In an underwater gripper, a steel pin on the push rod swings each plastic jaw by a slot in the jaw's arm. The bare plastic would be crushed, so the slot needs a lining.

- Pin: 5 mm across. Its distance from the jaw's pivot goes from 22.0 mm (shut) to 25.8 mm (open), along a straight line through the pivot.
- The arm is acetal, 5.7 mm thick and about 18 mm wide there; its pocket can be cut to suit.
- The forks of the rod's end pass 0.2 mm from the arm's outer face, and the other jaw's arm 0.2 mm from the inner one.
- Load across the slot: 405 N shut in shallow water, up to 600 N open at 300 m.
- Sea water and sand, no grease.
- 120 a year.

The pin touches a flat flank along a line, which acetal cannot bear for long. Phosphor bronze can; it also slides on steel without grease and lasts in sea water.

The liner is a closed loop. Its slot is 5.1 mm wide, 0.1 over the pin, with ends centred 21.9 and 25.9 mm from the pivot, so the pin never strikes an end. With a wall of 1.2 mm the outside is 7.5 mm wide and 11.5 long. Over the arm's full 5.7 mm thickness, 600 N then rest on the acetal at 600 / (11.5 x 5.7) = 9 MPa on average, and about twice that at the end where the pin stands.

It is milled, slot and outline from one side, faced to thickness and tumbled. An excess of 0.02 mm presses it into its pocket. It needs no flange, since the neighbours on both faces shut it in.

The model, in build123d:

```python
"""Slot liner. Pressed into a jaw's arm, and shut in by the clevis."""

import math
from build123d import *

STROKE = 13.5
PIVOT_Z = 22
PIN_D = 5
JAW_ARM_T = 5.7
LINER_W = 7.5
LINER_GRIP = 0.02
SLOT_END = math.hypot(PIVOT_Z, STROKE)
ARM_UNDER = 0.1
SLOT_W = PIN_D + 0.1
SLOT_ENDS = ((0, 0.1 - PIVOT_Z), (0, -0.1 - SLOT_END))

with BuildPart() as liner:
    with BuildSketch(Plane.XY.offset(ARM_UNDER)):
        SlotArc(Edge.make_line(*SLOT_ENDS), LINER_W + LINER_GRIP)
        SlotArc(Edge.make_line(*SLOT_ENDS), SLOT_W, mode=Mode.SUBTRACT)
    extrude(amount=JAW_ARM_T)

result = liner.part
```
